The front radial bearing of a propeller hub needs designing. It runs in seawater with no other lubricant, at 1,750 r/min, between -5 and 40 °C.

- Seat: a 45 mm bore, 7.5 mm deep, in the front of the aluminium hub. Behind it the hub narrows to 42.8 mm.
- Journal: a fixed, hard-chromed sleeve, 41.7 mm across and 8.5 mm long.
- Behind the bearing, a liner in the propeller passes a titanium tube with 0.5 mm of clearance all round. It must not touch before the bearing is due for change.

Sideways load is about 150 N when a blade is fouled. The bearing must also keep hub and journal electrically apart, and must let silt pass. We build 150 propellers a year, with one in each.

Water lubrication and insulation together point to a polymer. I use phenolic laminate, turned and bored in one chucking. The load is light: 150 N / (42.2 × 7.5 mm) = 0.47 MPa.

The bush fills the 7.5 mm seat. Its outside is 45.1 mm, a press fit of 0.1 mm. The bore is 42.2 mm, which leaves 0.5 mm of play as machined. That looks loose, but pressing in closes the bore and the laminate swells in water; about 0.2 mm should be left, to be confirmed by a soak test. Even at the full 0.5 mm, the hub can move only 0.25 mm off centre, half the liner's clearance.

Six grooves run along the bore, 0.6 mm deep, to feed water and carry silt through. The wall is 1.45 mm, so 0.85 mm remains behind each groove. Both ends are chamfered, outside for pressing in and inside for passing over the journal.

The part in CadQuery (millimetres):

```python
"""Hub bush."""

import cadquery as cq

BUSH_PRESS = 0.1
HUB_BUSH_BORE = 42.2
BUSH_SEAT = 45
HUB_BUSH = 7.5
WATER_GROOVE, WATER_GROOVE_DEPTH = 3, 0.6

water_grooves = (
    cq.Workplane("XY")
    .polarArray(HUB_BUSH_BORE / 2 + WATER_GROOVE_DEPTH - WATER_GROOVE / 2, 30, 360, 6)
    .circle(WATER_GROOVE / 2)
    .extrude(HUB_BUSH)
)

bush = (
    cq.Workplane("XY")
    .circle((BUSH_SEAT + BUSH_PRESS) / 2)
    .circle(HUB_BUSH_BORE / 2)
    .extrude(HUB_BUSH)
    .edges("%CIRCLE")
    .chamfer(0.3)
    .cut(water_grooves)
)

result = bush
```
